- Carries a small sheet hood over a lift's belt drive and closes the cabinet's top between drive and moving column.
- Datum: the lift screw's axis, on the cabinet's top; x points to the column, whose face is at x 56.1.
- Two pulleys, 74 mm across at x 0 and 39 mm across at x -81, begin 3 mm above the cabinet's top and must pass through the plate as it lifts off; the second shifts 2 mm either way.
- The mast head, a steel plate that carries the drive, lies 4.5 mm below the cabinet's top. It reaches from x -135 to 35 and at least y ±75, and shuts the belt in from below. On it the motor's four M6 screw heads, 10 mm across at x -113 and -49, y ±32, stand up to 1.5 mm above the cabinet's top and shift with the second pulley.
- The cabinet's opening starts at x -125 and reaches y ±95. Nuts for M4 lie at x -123 and 25, y ±103.
- Hood: a box x -122 to 53, y ±92, welded on.
- A second cover continues from x 54 round the column.
- It must come off with the hood at any height of the column, and leave no gap for a finger.
- Hands touch its edges. No load but a leaning hand. 100 a year.

This is a flat lid with a window, so it is laser-cut from 1.9 mm DC01, the same kind of sheet as a folded hood, to which it welds without trouble. The edges are tumbled before painting because hands meet them.

The plate runs from x -138 to 54 and is 220 mm wide. It laps the cabinet's opening by 13 mm at the end and 15 mm at the sides, and stops 2 mm from the column: too little for a finger, and enough for the column to pass. Since it closes only one side of the column, it lifts straight off wherever the column stands.

The window is 160 x 84 mm. That leaves 5 mm beside the large pulley and 3 mm toward the column, where a rim 14 mm wide remains to close the gap. At the far end it clears the motor's screw heads by 2 mm, but by only 0.3 mm with the motor right back; then the plate is pushed away from the column before its screws are tightened. Four 5.5 mm holes take the M4 screws with some play. They lie outside the hood's walls, so a driver reaches them from above.

The part in build123d (millimetres):

```python
"""Hood plate. Closes the cabinet's top on the column's fourth side, and with the mast head under its window shuts the belt in. It lifts off with the hood, whatever the column's height.
The origin is on the column's axis, on the cabinet's top; the lift screw's axis is at x -145."""

from dataclasses import dataclass
from build123d import *

Z = Vector(0, 0, 1)
DOWN = (Align.CENTER, Align.CENTER, Align.MAX)


def frame(origin, z, x=None):
    return Location(Plane(origin, x_dir=x, z_dir=z))


CLEARANCE = {3: 3.4, 4: 4.5, 5: 5.5, 6: 6.6, 8: 9, 10: 11, 12: 13.5, 16: 17.5}
COUNTERBORE = {3: 6.5, 4: 8, 5: 10, 6: 11, 8: 15, 10: 18, 12: 20}
SUNK_HEAD, SUNK_BELOW = 2.24, 0.3  # a countersunk head is 2.24 d across and lies 0.3 under the face
REAMER_ROOM = 1.5  # a blind hole is drilled so much deeper than it is reamed
SHEET = 1.9
HOOD_X0 = -267
SURROUND_X0 = -283
SURROUND_W = 220
SURROUND_SEAM_X = -91
HOOD_SCREWS_X = (-268, -120)
BELT_WINDOW_W = 84
MAST_HEAD_X1 = -110


@dataclass(frozen=True)
class Holes:
    """Like holes. Each spot lies on the face that the drill enters, its z pointing out of the metal."""
    spots: list
    d: float
    depth: float
    blind: bool = False
    thread: float = 0
    pitch: float = 0
    thread_len: float = 0
    counterbore: tuple = (0, 0)
    countersink: float = 0
    reamed: bool = False

    @property
    def seats(self):
        """Where the heads of the screws come to lie."""
        return [spot * Pos(0, 0, -self.counterbore[1] - SUNK_BELOW * bool(self.countersink)) for spot in self.spots]


def clear(m, spots, depth, bored=0, sunk=False, d=None):
    return Holes(spots, d or CLEARANCE[m], depth, counterbore=(COUNTERBORE[m], bored) if bored else (0, 0), countersink=round(SUNK_HEAD * m + 2 * SUNK_BELOW, 2) * sunk)


def drill(*tables):
    for holes in tables:
        with Locations(*holes.spots):
            if holes.thread:
                Cylinder(holes.thread / 2, holes.thread_len, align=DOWN, mode=Mode.SUBTRACT)
            if holes.blind or not holes.thread:
                Cylinder(holes.d / 2, holes.depth, align=DOWN, mode=Mode.SUBTRACT)
            if holes.blind and holes.reamed:
                Cylinder(holes.d / 2 - 0.1, holes.depth + REAMER_ROOM, align=DOWN, mode=Mode.SUBTRACT)
            if holes.counterbore[1]:
                Cylinder(holes.counterbore[0] / 2, holes.counterbore[1], align=DOWN, mode=Mode.SUBTRACT)
            if holes.countersink:
                with Locations((0, 0, 1)):
                    Cone(holes.d / 2 - 0.1, holes.countersink / 2 + 1, (holes.countersink - holes.d) / 2 + 1.1, align=DOWN, mode=Mode.SUBTRACT)


def facing(way, points):
    return [frame(point, way) for point in points]


def both(size, middle=0):
    return middle - size / 2, middle + size / 2


def rounded(length, width, r, plane=Plane.XY, x=0, y=0):
    with BuildSketch(plane) as sketch:
        with Locations((x, y)):
            RectangleRounded(length, width, r)
    return sketch.sketch


def on_top(points, t):
    return facing(Z, [(x, y, t) for x, y in points])


def cut_out(at, size, r=3):
    extrude(rounded(*size, r, Plane(at)), 2 * SHEET, both=True, mode=Mode.SUBTRACT)


def cover_points(xs):
    return [(x, y) for x in xs for y in both(SURROUND_W - 14)]


def cover_holes(xs):
    return clear(4, on_top(cover_points(xs), SHEET), SHEET, d=5.5)


x0, x1 = HOOD_X0 + SHEET, MAST_HEAD_X1 + 5
with BuildPart() as plate:
    extrude(rounded(SURROUND_SEAM_X - SURROUND_X0, SURROUND_W, 2, x=(SURROUND_X0 + SURROUND_SEAM_X) / 2), SHEET)
    cut_out(Pos((x0 + x1) / 2, 0), (x1 - x0, BELT_WINDOW_W))
    drill(cover_holes(HOOD_SCREWS_X))

result = plate.part
```
